- Upright hollow shaft that carries a robot's head and turns it 45° each way. It enters its bearings from above.
- Depths run down from the head bracket's underside.
- Bracket: 2.5 mm plate, centre hole 20.2 mm, four M3 clearance holes on a 36 mm circle.
- A fixed dust ring, bore 46 mm, surrounds the top 16 mm.
- Bearings 20 × 32 × 7 mm at 21 to 28 and 38 to 45 mm. The circlip above them leaves 22.9 mm clear.
- Gear at 45.2 to 67 mm: bore 20 mm; its lowest 8 mm are D-shaped, flat 8.6 mm from the axis. Its M3 set screw points inward at 54.5 mm, midway between two of the bracket's holes.
- A cable passes through with its plug, 12.4 × 5.8 mm.
- Loads: 100 N down at 63.5 mm from the axis, 5 N m twist, 24 N upward when lifted.
- 100 a year.

The plug's diagonal is 13.7 mm, which asks for a 14 mm bore. With 20 mm bearings the wall is 3 mm and the section modulus 597 mm³; 6350 N mm gives 11 MPa. Aluminium 6061-T6 bar is enough, turned with both seats in one set-up.

Only the upper seat is a full 20.00 mm. Below it the post drops to 19.98 mm, then 19.95 mm, so the lower bearing and the gear slide on. A 22 mm shoulder rests on the upper bearing and turns 0.45 mm inside the circlip.

The top flange is 44 mm across and 6 mm thick, 1 mm clear of the dust ring, with four M3 threads. A 20 mm pilot, 2 mm high, centres the bracket.

At the lower end a flat, 8.5 mm from the axis and 19.5 mm long, serves both the gear's D and its set screw. It leaves 1.5 mm of wall. A circlip groove under the gear keeps the post in place when the robot is lifted by its head.

The part in FreeCAD (millimetres):

```python
"""Neck post. Hollow for the harness; z = 0 is its lower end. Constants that give heights count from the floor under the robot; POST_TOP is the bracket's underside. The flat, at +x, drives it. Only the upper bearing's seat is tight."""

import math
import FreeCAD as App
import Part
from FreeCAD import Vector

LEAD_IN = 0.5
BRIDGE_TOP = 122
BEARING_BORE = 20
BEARING_W = 7
SPACER_L = 10
HOUSING_SEAT = 3
CLIP_SLOT = 1.3
POST_GROOVE = 19
LOW_BEARING_Z = BRIDGE_TOP + HOUSING_SEAT
TOP_BEARING_Z = LOW_BEARING_Z + BEARING_W + SPACER_L
SHOULDER_Z = TOP_BEARING_Z + BEARING_W
POST_SLIP, POST_END = BEARING_BORE - 0.02, BEARING_BORE - 0.05  # the post steps down below the upper bearing: the lower one slides on, and so does the gear
POST_LOW, POST_TOP, POST_BORE, POST_SHOULDER, POST_FLAT = 99, 170, 14, 22, 8.5  # the shoulder turns inside the lugs of the housing's circlip
POST_FLANGE, POST_FLANGE_T, POST_PCD, POST_PILOT, POST_PILOT_L = 44, 6, 36, 20, 2
GEAR_Z = 103
GEAR_HUB_H = 15.5
FLAT_L = GEAR_Z - POST_LOW + GEAR_HUB_H


def around(d, count, start):
    return [(d / 2 * math.cos(a), d / 2 * math.sin(a)) for a in (math.radians(start + 360 * k / count) for k in range(count))]


POST_SCREWS = around(POST_PCD, 4, 45)


def turned(*points):
    """A solid of revolution about z from its outline of (radius, z)."""
    outline = [Vector(r, 0, z) for r, z in points]
    profile = Part.Face(Part.makePolygon(outline + outline[:1]))
    return profile.revolve(Vector(0, 0, 0), Vector(0, 0, 1), 360)


tail, slip, seat, shoulder, flange, pilot, bore = (d / 2 for d in (POST_END, POST_SLIP, BEARING_BORE, POST_SHOULDER, POST_FLANGE, POST_PILOT, POST_BORE))
groove, lower, upper, step, top = (z - POST_LOW for z in (GEAR_Z, LOW_BEARING_Z, TOP_BEARING_Z, SHOULDER_Z, POST_TOP))
end = top + POST_PILOT_L
post = turned((bore + LEAD_IN, 0), (tail - LEAD_IN, 0), (tail, LEAD_IN), (tail, groove - CLIP_SLOT), (POST_GROOVE / 2, groove - CLIP_SLOT), (POST_GROOVE / 2, groove),
              (tail, groove), (tail, lower - LEAD_IN), (slip, lower), (slip, upper - LEAD_IN), (seat, upper), (seat, step), (shoulder, step), (shoulder, top - POST_FLANGE_T),
              (flange - LEAD_IN, top - POST_FLANGE_T), (flange, top - POST_FLANGE_T + LEAD_IN), (flange, top - LEAD_IN), (flange - LEAD_IN, top),
              (pilot, top), (pilot, end - LEAD_IN), (pilot - LEAD_IN, end), (bore + LEAD_IN, end), (bore, end - LEAD_IN), (bore, LEAD_IN))
post = post.cut(Part.makeBox(seat, 2 * seat, FLAT_L, Vector(POST_FLAT, -seat, 0)))
post = post.cut([Part.makeCylinder(3 / 2, POST_FLANGE_T, Vector(x, y, top - POST_FLANGE_T)) for x, y in POST_SCREWS])  # tapped M3

result = post
Part.show(result)
```
